This is the fixed raceway of a short ball guide in an air slide. Two go into each unit, so 6,000 a year.

Take the line of the ball centres as datum, with distances along it from the rear face of the aluminium body. The body's seat has its back 3.2 mm outward from that line, its floor 2.5 mm below and its roof 2.6 mm above. It is 65 mm long and open at both ends; nothing may stand out of it. Adhesive holds the piece, but the seat takes the load.

Twelve 3 mm balls roll along it and touch at 45° above and below, with up to 120 N on one ball. Their cage's flat strip needs 0.6 mm of free space outward from the ball line, and its round spine of 2.4 mm runs in the raceway. A 1.5 mm spring pin across the raceway, 63 mm from the rear face, stops the cage. At assembly the loaded cage rolls in from the rear. The guide is greased and runs at 0 to 60 °C.

A 120 N load on a 3 mm ball needs a hard track, so the rail is 420 stainless: sawn from drawn bar, grooved, hardened through, then ground all round.

The section is 2.6 x 5 mm. Its face lies 0.6 mm from the ball line and its back on the seat. At 5 mm high it stands on the floor and leaves 0.1 mm for adhesive under the roof. At 64.4 mm long it ends 0.3 mm short of both faces of the body.

The raceway is a gothic arch of 1.56 mm radius, 0.52 of the ball's diameter, with its flanks centred so that contact falls at 45°. A 1 mm wide relief at the root gives the grinding wheel's edge somewhere to run, and leaves 1.4 mm of steel behind it.

A cone of 3.8 mm at the rear end leads the balls in without a step. The pin's 1.5 mm hole goes straight through from the back.

The model, in build123d:

```python
"""Guide rail. About the line of the balls' centres; the raceway opens toward -x. y runs forward from the rail's own rear end, 0.3 mm inside the body's rear face."""

import math
from build123d import *

LEAD = 0.3
HOUSING_L = 65
CONE = 30  # half angle of the entry cone
BALL_D = 3
BALL_X = 13.1
ARCH_R, CONTACT = 0.52 * BALL_D, 45  # gothic arch: radius of a flank and angle of contact; 120 N on a ball gives 2200 MPa
RELIEF_W, RELIEF_DEPTH = 1, 1.8  # wheel relief along the root, from the ball's centre
ENTRY_D = 3.8  # cone that leads the balls into a raceway
RAIL_X, RAIL_T, RAIL_H, RAIL_SHORT = 13.7, 2.6, 5, 0.3  # a rail ends short of both faces of the housing
PIN_Y = 62.7
PIN_D = 1.5
RAIL_L = HOUSING_L - 2 * RAIL_SHORT
CONE_RUN = 1 / math.tan(math.radians(CONE))
UP = (Align.CENTER, Align.CENTER, Align.MIN)
FORWARD = (-90, 0, 0)
REARWARD = (90, 0, 0)
DRIVEWARD = (0, 90, 0)


def polar(centre, radius, angle):
    return (centre[0] + radius * math.cos(math.radians(angle)), centre[1] + radius * math.sin(math.radians(angle)))


def at(xz, y, way=FORWARD):
    """A place on a cross section, with its z axis along the slide."""
    return Location((xz[0], y, xz[1]), way)


def section(y=0):
    """The plane of a cross section; extrude by a negative amount to go forward."""
    return Plane.XZ.offset(-y)


def turned(*outline):
    """Half section (radius, height) of a round piece."""
    with BuildSketch(Plane.XZ) as half:
        Polygon(*outline, align=None)
    return half.sketch


def arch_centres():
    """Centres of a raceway's upper and lower flank, from the ball's centre; the raceway opens toward -x."""
    return [polar((0, 0), BALL_D / 2 - ARCH_R, side * CONTACT) for side in (1, -1)]


def raceway_section():
    """A gothic arch about its ball's centre, with the relief at its root."""
    upper, lower = arch_centres()
    with BuildSketch() as groove:
        with Locations(upper):
            Circle(ARCH_R)
        with Locations(lower):
            Circle(ARCH_R, mode=Mode.INTERSECT)
        Rectangle(RELIEF_DEPTH, RELIEF_W, align=(Align.MIN, Align.CENTER))
    return groove.sketch


def raceway_entry():
    """Cutter for the cone at a raceway's end, going down from z = 0."""
    with BuildPart() as cutter:
        revolve(turned((0, 0), (ENTRY_D / 2, 0), (0, -ENTRY_D / 2 * CONE_RUN)), Axis.Z)
    return cutter.part


with BuildPart() as rail:
    with BuildSketch(section()):
        with Locations((RAIL_X - BALL_X, 0)):
            RectangleRounded(RAIL_T, RAIL_H, LEAD, align=(Align.MIN, Align.CENTER))
        add(raceway_section(), mode=Mode.SUBTRACT)
    extrude(amount=-RAIL_L)
    with Locations(at((0, 0), 0, REARWARD)):
        add(raceway_entry(), mode=Mode.SUBTRACT)
    with Locations(Location((0, PIN_Y, 0), DRIVEWARD)):
        Cylinder(PIN_D / 2, 2 * RAIL_T, align=UP, mode=Mode.SUBTRACT)

result = rail.part
```
